We need the pull for a cast-iron gear door on a machine tool. The door is hinged on one side and held shut by a magnet; at the pull's position it takes about 85 N to break it free. The door wall there is flat, 9 mm thick, with an M10 × 1.5 hole tapped right through. Take the outer face of the wall as datum. Inside there is free room for at least 10 mm beyond the wall. Operators use it with oily hands or gloves, several times a week, and coolant mist reaches it. It must sit tight against the face. We build 40 machines a year, with one pull each.

An oily hand needs something to hook behind, so the knob has a 40 mm head on a 20 mm neck. The neck is 16 mm long before the head flares out, which leaves room for fingertips. The head's edges are rounded by 4 and 8 mm. Overall it stands 36 mm off the door.

Everything is round about one axis, so I turn it in one piece from C45 bar, stud included. The M10 stud is 11 mm long and passes through the 9 mm wall. Its last 2.5 mm under the shoulder is relieved to 7.6 mm, so the thread can't bind before the 20 mm shoulder seats. That leaves 6.5 mm of thread engaged in the iron, ample for 85 N.

The part in OpenSCAD (millimetres):

```openscad
// Door knob.

$fn = 96;

knob_r = 20;
neck_r = 10;
neck_top = 16;
rim_z = 22;        // where the flare would meet the knob's side
top_z = 36;
rim_fillet = 4;
top_fillet = 8;

flare = atan2(rim_z - neck_top, knob_r - neck_r);
rim_centre_z = rim_z + rim_fillet * tan((90 - flare) / 2);

// Points of an arc about centre c, from angle a to angle b
function arc(c, r, a, b, steps = 24) =
    [for (i = [0 : steps]) let (t = a + (b - a) * i / steps) c + r * [cos(t), sin(t)]];

rotate_extrude()
    polygon(concat(
        [[0, -11], [3.8, -11], [5, -9.8], [5, -2.5], [3.8, -2.5], [3.8, 0],
         [neck_r, 0], [neck_r, neck_top]],
        arc([knob_r - rim_fillet, rim_centre_z], rim_fillet, flare - 90, 0),
        arc([knob_r - top_fillet, top_z - top_fillet], top_fillet, 0, 90),
        [[0, top_z]]
    ));
```
